We need the rear wall of the box that holds the main drive belts. It also anchors the belt tensioning. Datum: the middle of its lower edge, x to the machine's right.

The wall is welded to a 15 mm deck whose underside is at height 0, and to two side walls with outer faces at x ±205, which end at 142 mm. In front of it slides the motor plate, from 142 to 162 mm high. Two M10 screws at x ±70, height 152, pull that plate back through your wall. The belts resist with up to 5 kN in all.

A cable bracket, 80 mm wide, is welded on top at height 162, centred on x -155. On the rear face sit a junction box (M5 at x 28 and 172) and an earth stud (M6 at x -110), all 72 mm up.

Spray reaches the outside. We build 30 a year.

The bracket sets the top edge at 162 mm and the side walls set the width at 410 mm, so this is a flat S235 plate, laser-cut and welded in.

The tension screws sit only 10 mm below that edge. An 11 mm hole there would leave 4.5 mm of steel above it, too little under a screw head that pulls 2.5 kN. So I add a round ear of 22 mm radius about each hole. It rises 12 mm above the edge and leaves 16.5 mm all round. The ears end well short of the cable bracket.

For thickness I treat the wall as a cantilever from the deck and ignore the side walls. 5 kN x 137 mm over 15,400 mm³ is 45 MPa at 15 mm, so the wall won't give as the belts are tightened. The M5 and M6 holes are too small to laser-cut in 15 mm plate, so they are drilled 4.2 and 5 mm and tapped after welding.

The part in CadQuery (millimetres):

```python
"""Belt box back, drawn lying flat: y is the height, and the rear face is on z = 0.

PLATE_TOP and SPINDLE_X are the height and x of the datum in the machine.
"""

import cadquery as cq

PLATE_TOP = 1738
SPINDLE_X = -190
BOX_T = 20
BELT_BOX_W = 410
BELT_BOX_TOP = 1900
BELT_BACK_T = 15
ROOF_Z = BELT_BOX_TOP - BOX_T
TENSION_SCREWS = (-70, 70)
JUNCTION_X = -90
JUNCTION_Z = 1810
JUNCTION_EARS = (-72, 72)
CARRIAGE_EARTH = (-300, 1810)


height, screw_z = BELT_BOX_TOP - PLATE_TOP, ROOF_Z + BOX_T / 2 - PLATE_TOP
screws = [(x, screw_z) for x in TENSION_SCREWS]

wall = (
    cq.Workplane("XY")
    .box(BELT_BOX_W, height, BELT_BACK_T, centered=(True, False, False))
    .union(cq.Workplane("XY").pushPoints(screws).circle(22).extrude(BELT_BACK_T))
    .faces(">Z")
    .workplane(origin=(0, 0, 0))
    .pushPoints(screws)
    .hole(11)
    .pushPoints([(JUNCTION_X - SPINDLE_X + x, JUNCTION_Z - PLATE_TOP) for x in JUNCTION_EARS])
    .hole(5)
    .pushPoints([(CARRIAGE_EARTH[0] - SPINDLE_X, CARRIAGE_EARTH[1] - PLATE_TOP)])
    .hole(6)
)

result = wall
```
